Two hinged jaws must close on a pair of glass flanges with at least 60 N, 47.7 mm ahead of their hinge pin. Design the spring that does it.

Everything is measured from the pin's axis. A sleeve on the pin is 10.5 mm in diameter and 41 mm long. The jaws' inner faces lie 11.0 mm above and 10.0 mm below the axis and run rearward for 19 mm; the spring pushes them apart there. The side walls are 42 mm apart.

Squeezing the handles turns the jaws by a further 20.7°, until the handles meet. The hand acts 83 mm from the pin and should never need more than 65 N. Expect daily use, water, ethanol and 121 °C steam. 6,000 a year.

The jaws need 60 × 47.7 = 2.9 N m closed, and the hand allows 65 × 83 = 5.4 N m at full squeeze. A torsion spring round the pin fits between those limits if its rate is low, so I use many turns.

I coil it from 3.8 mm stainless 301 wire: 9.5 turns on a 15.6 mm mean diameter. The rate is 190,000 × 10.2 / 465 = 4,170 N mm per radian, or 73 N mm per degree. Fitted 46° wound up, it gives 3.35 N m, which is 70 N on the glass. With the handles together it gives 4.85 N m, or 58 N at the hand.

Bending stress is then 900 MPa, and higher on the inside of so tight a coil, so its life must be tested. Squeezing winds it tighter, but the 11.8 mm inside still clears the sleeve. The coil is 19.4 mm outside and 40.8 mm long, within the jaws. Both legs are 18 mm long and point rearward, with chamfered ends.

CAD program (CadQuery, mm):

```python
"""Clamp spring. Wound about z, and drawn as fitted; y is up. Squeezing the legs together winds it tighter."""

import math
import cadquery as cq

FUNNEL_FLANGE = 8.5
BASE_FLANGE = 11.5
MEMBRANE_T = 0.15
SHEET = 2.5
PIN_X = -43
PIN_DROP = 13.5
TOE, BITE_X = 1, 4.7  # the forks close in by a degree, so that they bear where they leave the flange, near its axis, on thick or thin glass
PIN_RISE = 2 * SHEET + BASE_FLANGE + MEMBRANE_T + FUNNEL_FLANGE - PIN_DROP + (BITE_X - PIN_X) * math.radians(TOE)
WIRE, COIL_R, COIL_PITCH, COILS, LEG, LEG_CHAMFER = 3.8, 7.8, 3.9, 9, 18, 0.5


def leg_angle(room, reach):
    """How far a leg leans out from the coil to bear on a jaw that is room from the pin's axis."""
    return math.degrees(math.asin((room - WIRE / 2) / math.hypot(reach, COIL_R)) - math.atan2(COIL_R, reach))


def about_z(angle):
    return cq.Location(cq.Vector(0, 0, 0), cq.Vector(0, 0, 1), angle)


LEG_UP = leg_angle(PIN_DROP - SHEET, LEG - LEG_CHAMFER) + TOE
LEG_DOWN = leg_angle(PIN_RISE - SHEET, LEG - LEG_CHAMFER)
WOUND = 360 * COILS + 180 - LEG_UP - LEG_DOWN
COIL_L = COIL_PITCH * WOUND / 360

end = COIL_L / 2
lower_leg = cq.Edge.makeLine(cq.Vector(-LEG, -COIL_R, -end), cq.Vector(0, -COIL_R, -end)).moved(about_z(LEG_DOWN))
coil = cq.Wire.makeHelix(COIL_PITCH, COIL_L, COIL_R, center=cq.Vector(0, 0, -end)).moved(about_z(LEG_DOWN - 90))
upper_leg = cq.Edge.makeLine(cq.Vector(0, COIL_R, end), cq.Vector(-LEG, COIL_R, end)).moved(about_z(-LEG_UP))
path = cq.Wire.assembleEdges([lower_leg, coil.Edges()[0], upper_leg])

spring = (
    cq.Workplane(cq.Plane(origin=lower_leg.startPoint(), normal=lower_leg.tangentAt(0)))
    .circle(WIRE / 2)
    .sweep(path, transition="transformed")
    .faces("%PLANE")
    .edges()
    .chamfer(LEG_CHAMFER)
)

result = spring
```
